We need the chassis floor of a small four-wheeled robot, 1,500 a year. It joins two axles 280 mm apart and carries about 90 N between them, with bumps several times that. Indoor use.

Datum: middle of the robot, nose toward −y, mm.
- Rear axle: M4 at (±45, 127.5 and 147.5), 3 mm pins at (−6, 125.5), (6, 149.5).
- Front pivot feet: M4 at (±10, −105.5 and −179.5), 3 mm pins at x 0 between them.
- Posts, M3 from below: (±57, 58.5), (±82.5, −113.5), (±20, 220.5), (±68.5, −9.5), (−69, −85.3), (73.5, −85.8).
- Shell, M3 from below: (±32, −192), (±70, −62), (±70, 95), (±36, 195).
- Camera, M3 from above: (±9, −194).
- Circuit board, warm: M3 at x 0 and ±64, y 19 and 103.
- Battery pegs, 5 mm: (±30, −38).

Beside the wheels the body is 188 mm wide inside at axle height, narrowing below and toward both ends. The axles must stay square.

This part is a flat pattern of holes that must also be stiff between the axles. Laser-cut 3 mm aluminium 5052-H32 gives the holes in one cut and bends at an inside radius of one thickness.

Left flat, a 178 mm wide sheet sags 90 × 280³/(48 × 70,000 × 400) = 1.5 mm. I fold up a 24 mm flange on each side from y −102 to 108, which makes that section more than forty times stiffer. Beyond the flanges the floor narrows to 140 mm at the axles and tapers further toward nose and tail, following the body.

The screws of shell, camera and board get 4.2 mm holes for pressed-in nuts and standoffs, since 3 mm of aluminium is a short thread. Posts and axles get clearance holes. The four pin holes are 3 mm and reamed together after bending, because they alone set the axles square. Three 64 × 12 mm slots let air up to the board.

CAD program (CadQuery, mm):

```python
"""Frame."""

import cadquery as cq

FRONT_Y = -142.5
REAR_Y = 137.5
BRACKET_T = 2
BEAM_BOLTS = [(x, y) for x in (-45, 45) for y in (-10, 10)]
DOWEL_D = 3
BEAM_DOWELS = [(-6, -12), (6, 12)]
BRACKET_DOWEL = (0, 14)
PIVOT_L = 50
BRACKET_BOLTS = [(-10, 14), (10, 14)]
FRAME_T, FRAME_HALF, FRAME_FLANGE, FLANGE_SPAN = 3, 89, 24, (-102, 108)
FRAME_NOSE = [(83, -105.5), (87, -105.5), (87, -119), (70, -124), (70, -170), (40, -209)]
FRAME_TAIL = [(83, 112), (70, 120), (70, 170), (46, 205), (28, 225)]
FRAME_VENTS, FRAME_VENT = [(0, 38), (0, 60), (0, 82)], (64, 12)
FLOOR_SCREWS = [(s * x, y) for x, y in ((32, -192), (70, -62), (70, 95), (36, 195)) for s in (-1, 1)]
M3_CLEAR = 3.4
M4_CLEAR = 4.5
CLINCH_M3_D = 4.2
FRONT_SCREWS = [(-57, 58.5), (57, 58.5), (-82.5, -113.5), (82.5, -113.5)]
REAR_SCREWS = [(-20, 220.5), (20, 220.5)]
ARM_THREADS = [(-68.5, -9.5), (68.5, -9.5)]
CORNERS, CORNER_HOLES = [((-69, -104.3), 0), ((73.5, -104.8), 90)], [(0, 19), (19, 0)]
BOX_PEGS = [(-30, 0), (30, 0)]
BOX_PEG_D = 5
BATTERY_Y = -38
MAIN_BOARD_Y = 61
MAIN_HOLES = [(x, y) for x in (-64, 0, 64) for y in (-42, 42)]
CAMERA_Y = -207
CAMERA_BOLTS = [(-9, 13), (9, 13)]


def moved(points, x=0, y=0):
    return [(px + x, py + y) for px, py in points]


def seen(place, points):
    """Points of a placed piece, in the plan of the product."""
    return [(place * cq.Location(cq.Vector(x, y, 0))).toTuple()[0][:2] for x, y in points]


PIVOT_BRACKETS = [
    cq.Location(cq.Vector(0, FRONT_Y, 0), cq.Vector(0, 0, 1), a) * cq.Location(cq.Vector(0, PIVOT_L / 2 - BRACKET_T, 0))
    for a in (0, 180)
]
CORNER_PLACES = [cq.Location(cq.Vector(x, y, 0), cq.Vector(0, 0, 1), a) for (x, y), a in CORNERS]
CORNER_SCREWS = sorted((p for place in CORNER_PLACES for p in seen(place, CORNER_HOLES)), key=lambda p: -p[1])  # two into posts, two into nuts
POSTS = FRONT_SCREWS + REAR_SCREWS + CORNER_SCREWS[:2]
PIVOT_BOLTS = [p for place in PIVOT_BRACKETS for p in seen(place, BRACKET_BOLTS)]
REAR_BOLTS, REAR_DOWELS = moved(BEAM_BOLTS, y=REAR_Y), moved(BEAM_DOWELS, y=REAR_Y)
PIVOT_DOWELS = [p for place in PIVOT_BRACKETS for p in seen(place, [BRACKET_DOWEL])]
STANDOFFS = moved(MAIN_HOLES, y=MAIN_BOARD_Y)
CAMERA_SCREWS = moved(CAMERA_BOLTS, y=CAMERA_Y)
FRAME_HOLES = [(M3_CLEAR, POSTS + ARM_THREADS), (M4_CLEAR, PIVOT_BOLTS + REAR_BOLTS), (CLINCH_M3_D, FLOOR_SCREWS + CAMERA_SCREWS + STANDOFFS),
               (BOX_PEG_D + 0.4, moved(BOX_PEGS, y=BATTERY_Y)), (DOWEL_D, PIVOT_DOWELS + REAR_DOWELS)]


def frame_floor():
    """The flat part of the frame, between its bends."""
    half = FRAME_NOSE[::-1] + FRAME_TAIL
    floor = (
        cq.Workplane("XY")
        .polyline(half + [(-x, y) for x, y in half[::-1]])
        .close()
        .extrude(FRAME_T)
        .edges("|Z")
        .filter(lambda e: abs(e.Center().y) > FRAME_TAIL[0][1] + 1)
        .fillet(3)
    )
    for d, places in FRAME_HOLES:
        floor = floor.cut(cq.Workplane("XY").pushPoints(places).circle(d / 2).extrude(FRAME_T))
    return floor.cut(cq.Workplane("XY").pushPoints(FRAME_VENTS).slot2D(*FRAME_VENT).extrude(FRAME_T))


def frame_flange():
    """The bent edge at +x; the bend has an inner radius of one thickness."""
    t, side, bend = FRAME_T, FRAME_HALF, FRAME_HALF - 2 * FRAME_T
    root = bend - 1
    return (
        cq.Workplane("XZ", origin=(0, FLANGE_SPAN[0], 0))
        .moveTo(root, 0)
        .lineTo(bend, 0)
        .tangentArcPoint((side, 2 * t), relative=False)
        .lineTo(side, FRAME_FLANGE)
        .lineTo(side - t, FRAME_FLANGE)
        .lineTo(side - t, 2 * t)
        .tangentArcPoint((bend, t), relative=False)
        .lineTo(root, t)
        .close()
        .extrude(FLANGE_SPAN[0] - FLANGE_SPAN[1])
        .edges("|X and >Z")
        .fillet(5)
    )


def make_frame():
    flange = frame_flange()
    return frame_floor().union(flange).union(flange.mirror("YZ"))


result = make_frame()
```
